A floor jack's saddle carrier hinges on the end of its lifting arm about this piece, through 69 degrees. Measured from the jack's middle, the arm's two flanges lie between 44 and 50 mm and the carrier's cheeks between 52 and 60 mm, all with 20 mm reamed holes. Levelling links sweep past at 64.5 mm on both sides, and nothing may touch them. With the rated load on the saddle's front edge the joint carries 83 kN in all, half on each side. It is greased seldom and sees water and grit; it should come out for repair with common tools. The product runs at 20,000 a year, with one in each.

Each side carries 41.5 kN, and the middles of flange and cheek lie 9 mm apart. That bends the pin with about 374 N m, or 480 MPa at 19.9 mm diameter. Structural steel would yield, so the pin is 42CrMo4, hardened to 38 HRC.

Nuts or heads would stand in the links' way. Instead a standard 20 mm circlip sits in a groove at each end, starting 60.5 mm from the middle, just outside the cheeks. The pin ends at 63.5 mm and leaves 1 mm to the links. With the arm raised, so that the links are out of the way, and either circlip off, it pushes out.

It is turned from bar with chamfered ends that lead it through four holes in line, then ground right through at one diameter, 0.1 mm under the holes, so that it turns freely. The bearing length is masked when the ends are painted.

The part in FreeCAD (millimetres):

```python
"""Nose pin."""

import FreeCAD as App
import Part
from FreeCAD import Vector

PLAY = 0.1  # off the diameter of a pin that turns
CIRCLIPS = {12: (11.5, 1, 3.3, 1.8, 1.7, 3.3), 20: (19, 1.2, 4, 2.6, 2, 3.6)}
PIN_D = 20
CARRIER_HALF = 60

NOSE_CLIP = CARRIER_HALF + 0.5

groove, t, *_ = CIRCLIPS[PIN_D]
r = (PIN_D - PLAY) / 2

# Half of the pin, with the groove of a DIN 471 circlip at its end
profile = Part.makePolygon([
    Vector(0, 0, 0),
    Vector(r, 0, 0),
    Vector(r, 0, NOSE_CLIP),
    Vector(groove / 2, 0, NOSE_CLIP),
    Vector(groove / 2, 0, NOSE_CLIP + t + 0.1),
    Vector(r, 0, NOSE_CLIP + t + 0.1),
    Vector(r, 0, NOSE_CLIP + 2.5),
    Vector((PIN_D - 1) / 2, 0, NOSE_CLIP + 3),
    Vector(0, 0, NOSE_CLIP + 3),
    Vector(0, 0, 0),
])
half = Part.Face(profile).revolve(Vector(0, 0, 0), Vector(0, 0, 1), 360)

result = half.fuse(half.mirror(Vector(0, 0, 0), Vector(0, 0, 1)))
Part.show(result)
```
